A satellite carries trial coatings into orbit, and this part is the carrier for one of them. It sits on an open shelf, facing space.

- Coated area left in view: at least 60 cm².
- The shelf has four M3 threads at the corners of a 28 × 152 mm rectangle, and is flat beneath.
- From the middle of that rectangle, the next sample begins 33 mm to one side and the shelf ends 36 mm to the other. Lengthwise, the shelf ends after 97 mm. On the 36 mm side, two M4 button heads stand on the shelf beside the sample, their near edges 24.5 mm from that middle.
- Launch shakes it with 60 g in any direction.
- The coating is compared before flight with coupons of the same material, so the carrier must come off and go back without damage.
- One is needed a year.

The coating needs a flat face and four holes, so this is a plain plate. At 42 × 166 mm it offers 69.7 cm², and about 68.7 cm² once four screw heads cover their spots. It stays 12 mm clear of the next sample and 3.5 mm clear of the M4 heads.

The sheet is 1.5 mm 5052-H32. It weighs 28 g, so 60 g pulls with 16 N, or 4 N a screw. Pushed inward, it lies on the shelf. Pulled outward, it spans the 152 mm between screws: it bows about 0.8 mm and is stressed to 18 MPa, where 5052-H32 yields at about 190. Thicker sheet isn't needed.

A laser cuts outline and holes in one go. The holes are 3.4 mm for M3 and sit 7 mm in from each edge. The corners have a 2 mm radius, which leaves no sharp point for paint to thin out on.

The part in build123d (millimetres):

```python
"""Narrow sample."""

from functools import cache
from build123d import *

CLEAR = {2.5: 2.9, 3: 3.4, 4: 4.5, 5: 5.5, 8: 9}
SAMPLE_T = 1.5
SAMPLE_L = 166
SAMPLE_INSET = 7
SAMPLES = {"Narrow sample": (-75, 42), "Wide sample": (0, 84)}  # middle and width


def four(x, y):
    return [(x, y), (-x, y), (-x, -y), (x, -y)]


def sample_screws(name):
    return four(SAMPLES[name][1] / 2 - SAMPLE_INSET, SAMPLE_L / 2 - SAMPLE_INSET)


def sample(name):
    """A plate that carries a shielding coat on trial."""
    with BuildPart() as part:
        with BuildSketch():
            RectangleRounded(SAMPLES[name][1], SAMPLE_L, 2)
            with Locations(*sample_screws(name)):
                Circle(CLEAR[3] / 2, mode=Mode.SUBTRACT)
        extrude(amount=SAMPLE_T)
    return part.part


@cache
def make_narrow_sample():
    return sample("Narrow sample")


result = make_narrow_sample()
```
